This upright plate carries two legs of a six-legged outdoor walker and leans 5 degrees inward; one is needed a year. From a datum midway between the hips, x forward and y up the plate, it meets: hip housings at (±67, 0), each with a 38 mm spigot, 56 mm flange and four M4 at 45 degrees on a 48 mm circle; cross bars by M6 at (±104, 20) and (±135, −362); by M5, a middle bar at (118 and 132, −211), a nose plate at (270 and 325, −211), an anchor at (45.3 and 71.3, −211), a sensor stalk at (25, −147) and a regulator at (190, −328 and −352); M6 cylinder pins, screwed into the plate, at (−185.1, −250) and (156.7, −195); and a distributor, screwed on with M4, at (−67, −41 and −149). Each foot bears up to 120 N, 140 mm outside the plate, and each cylinder pushes 190 N.

The fixing points are scattered over more than half a metre, and most of the area between them carries nothing. So the plate is an open truss, cut by laser from 10 mm 6061-T6, then drilled and tapped in a jig.

Ten millimetres gives the M6 cylinder pins a full thread without nuts. It also resists the legs' overhang: 120 N × 140 mm is 16.8 N·m, and if one 18 × 10 mm upright took it alone, it would see 72 MPa at the distributor's 4 mm holes.

A 30 mm top rail joins the hips, whose 57 mm round bosses back the whole flange. Uprights run down to a 16 mm rail, posts go on to the sill, and a 12 mm brace props the forward end that holds the nose plate. A 14 mm tie between the hip uprights carries the stalk. Inside corners have a 4 mm radius, except the two where the pin's boss at (156.7, −195) rises from the rail: its straight sides are only 8 mm high there, and those corners stay sharp. The spigot holes are 38.2 mm, so the housings drop in.

CAD program (CadQuery, mm):

```python
"""Near side plate."""

import math
import cadquery as cq

CLEAR = {3: 3.4, 4: 4.5, 5: 5.5, 6: 6.6, 8: 8.2}
PIN_THREAD = 6
EDGE = 0.5  # taken off the hip bosses' radius
CYLINDER = {20: (8, 21.3, 24, 20, 59, 20), 25: (10, 26.5, 28, 22, 70, 22)}
LUG_REACH = 12
EYE_REACH = 36
EYE_NUT = 4
HIP_Z = 695
CAMBER = 5  # the side frames lean in, and the side legs with them
SIDE_HIP_X, END_HIP_X = 67, 165
LEG_OFFSET = 25  # hip axis to lift axis
SWING_IN = -4  # with the swing cylinder drawn in
LONG_LEVER, LONG_STROKE = 245, 125  # front three legs
SHORT_LEVER, SHORT_STROKE = 196, 100  # rear three legs
PLATE_T = 10
TOP_LEVEL, TIE_LEVEL, RAIL_LEVEL, SILL_LEVEL = 20, -147, -211, -362  # along a side plate, from the hips
TOP_RAIL = 30
MEMBER = 16
UPRIGHT = 18
BRACE = 12
BOSS_R = 29
POST_X, RAIL_END = 190, 332
BRACE_FROM, BRACE_TO = (296, RAIL_LEVEL), (POST_X, -325)
TOP_BAR_X, MID_BAR_X, SILL_BAR_X = 104, 125, 135
MID_SCREW_X = (-7, 7)
NOSE_SCREW_X = (270, 325)
SHORT_ANCHOR_LEVEL, LONG_ANCHOR_LEVEL = -195, -250
ANCHOR_SCREW_X = 13
SIDE_STALK_X = 25
FLANGE_PCD = 48
SPIGOT_D = 38
BLOCK_R = 4
REGULATOR_LEVEL = -340
REGULATOR_LEVELS = (REGULATOR_LEVEL + 12, REGULATOR_LEVEL - 12)
JUNCTION_LEVEL = -95
JUNCTION_SCREW = 54


def sin(a):
    return math.sin(math.radians(a))


def cos(a):
    return math.cos(math.radians(a))


def level_z(level):
    """Height at which that level of a side plate's inner face lies."""
    return HIP_Z + level * cos(CAMBER) - PLATE_T * sin(CAMBER)


def bolt_circle(start=45):
    return [(FLANGE_PCD / 2 * cos(start + 90 * k), FLANGE_PCD / 2 * sin(start + 90 * k)) for k in range(4)]


def pin_to_pin(stroke):
    """A swing or pan cylinder with its rod eye, drawn in."""
    return LUG_REACH + CYLINDER[20][4] + stroke + CYLINDER[20][2] + EYE_NUT + EYE_REACH


def lever_pin(lever, swing):
    """Outward and upward from the hip axis."""
    return LEG_OFFSET * cos(swing) + lever * sin(swing), LEG_OFFSET * sin(swing) - lever * cos(swing)


def anchor_reach(lever, stroke, level):
    """How far outward from the hip axis the cylinder's anchor lies at that level."""
    x, z = lever_pin(lever, SWING_IN)
    return x - math.sqrt(pin_to_pin(stroke) ** 2 - (level - z) ** 2)


LONG_ANCHOR_X = SIDE_HIP_X + anchor_reach(LONG_LEVER, LONG_STROKE, LONG_ANCHOR_LEVEL)
SHORT_ANCHOR_X = -SIDE_HIP_X - anchor_reach(SHORT_LEVER, SHORT_STROKE, SHORT_ANCHOR_LEVEL)
REAR_ANCHOR_X = -END_HIP_X - anchor_reach(SHORT_LEVER, SHORT_STROKE, level_z(RAIL_LEVEL) - HIP_Z)


def side_plate_holes():
    """x, level and screw size of the clearance holes in the near side plate."""
    holes = [(s * SIDE_HIP_X + x, z, 4) for s in (-1, 1) for x, z in bolt_circle()]
    holes += [(x, TOP_LEVEL, 6) for x in (-TOP_BAR_X, TOP_BAR_X)] + [(x, SILL_LEVEL, 6) for x in (-SILL_BAR_X, SILL_BAR_X)]
    holes += [(x, RAIL_LEVEL, 5) for x in NOSE_SCREW_X] + [(MID_BAR_X + x, RAIL_LEVEL, 5) for x in MID_SCREW_X]
    holes += [(REAR_ANCHOR_X + x, RAIL_LEVEL, 5) for x in (-ANCHOR_SCREW_X, ANCHOR_SCREW_X)]
    return holes + [(SIDE_STALK_X, TIE_LEVEL, 5)] + [(POST_X, z, 5) for z in REGULATOR_LEVELS]


SIDE_PLATE_THREADS = [(LONG_ANCHOR_X, LONG_ANCHOR_LEVEL, PIN_THREAD), (SHORT_ANCHOR_X, SHORT_ANCHOR_LEVEL, PIN_THREAD)]
SIDE_PLATE_THREADS += [(-SIDE_HIP_X, JUNCTION_LEVEL + z, 4) for z in (-JUNCTION_SCREW, JUNCTION_SCREW)]

top, rail_from = TOP_LEVEL + UPRIGHT / 2, -POST_X - UPRIGHT / 2
brace = cq.Vector(*BRACE_TO) - cq.Vector(*BRACE_FROM)

brace_bar = (
    cq.Workplane(cq.Plane(origin=(*BRACE_FROM, 0), xDir=brace.toTuple(), normal=(0, 0, 1)))
    .center(brace.Length / 2, 0)
    .rect(brace.Length, BRACE)
    .extrude(PLATE_T)
)
long_anchor = (
    cq.Workplane(cq.Plane(origin=(LONG_ANCHOR_X, LONG_ANCHOR_LEVEL, 0), xDir=(-1, 0, 0), normal=(0, 0, 1)))
    .circle(UPRIGHT / 2 + 2)
    .extrude(PLATE_T)
)
short_anchor = (
    cq.Workplane("XY")
    .pushPoints([(SHORT_ANCHOR_X, SHORT_ANCHOR_LEVEL - 5)])
    .slot2D(10 + UPRIGHT, UPRIGHT, 90)
    .extrude(PLATE_T)
)

plate = (
    cq.Workplane("XY")
    .pushPoints([(0, top - TOP_RAIL / 2)])
    .rect(2 * TOP_BAR_X + UPRIGHT, TOP_RAIL)
    .extrude(PLATE_T)
    # hip bosses and uprights
    .pushPoints([(-SIDE_HIP_X, 0), (SIDE_HIP_X, 0)])
    .circle(BOSS_R - EDGE)
    .extrude(PLATE_T)
    .pushPoints([(-SIDE_HIP_X, RAIL_LEVEL / 2), (SIDE_HIP_X, RAIL_LEVEL / 2)])
    .rect(UPRIGHT, -RAIL_LEVEL)
    .extrude(PLATE_T)
    # rail, posts and sill
    .pushPoints([((rail_from + RAIL_END) / 2, RAIL_LEVEL)])
    .rect(RAIL_END - rail_from, MEMBER)
    .extrude(PLATE_T)
    .pushPoints([(x, (RAIL_LEVEL + SILL_LEVEL) / 2) for x in (-POST_X, POST_X)])
    .rect(UPRIGHT, RAIL_LEVEL - SILL_LEVEL)
    .extrude(PLATE_T)
    .pushPoints([(0, SILL_LEVEL)])
    .rect(2 * POST_X + UPRIGHT, MEMBER)
    .extrude(PLATE_T)
    # tie between the uprights
    .pushPoints([(0, TIE_LEVEL)])
    .rect(2 * SIDE_HIP_X, BRACE + 2)
    .extrude(PLATE_T)
    .union(brace_bar)
    .union(long_anchor)
    .edges("|Z")
    .fillet(BLOCK_R)
    .union(short_anchor)  # too short above the rail for its corners to be rounded
)

holes = [(x, level, CLEAR[d]) for x, level, d in side_plate_holes()] + SIDE_PLATE_THREADS
holes += [(x, 0, SPIGOT_D + 0.2) for x in (-SIDE_HIP_X, SIDE_HIP_X)]
for diameter in sorted({d for _, _, d in holes}):
    plate = plate.cut(
        cq.Workplane("XY")
        .pushPoints([(x, level) for x, level, d in holes if d == diameter])
        .circle(diameter / 2)
        .extrude(PLATE_T)
    )

result = plate
```
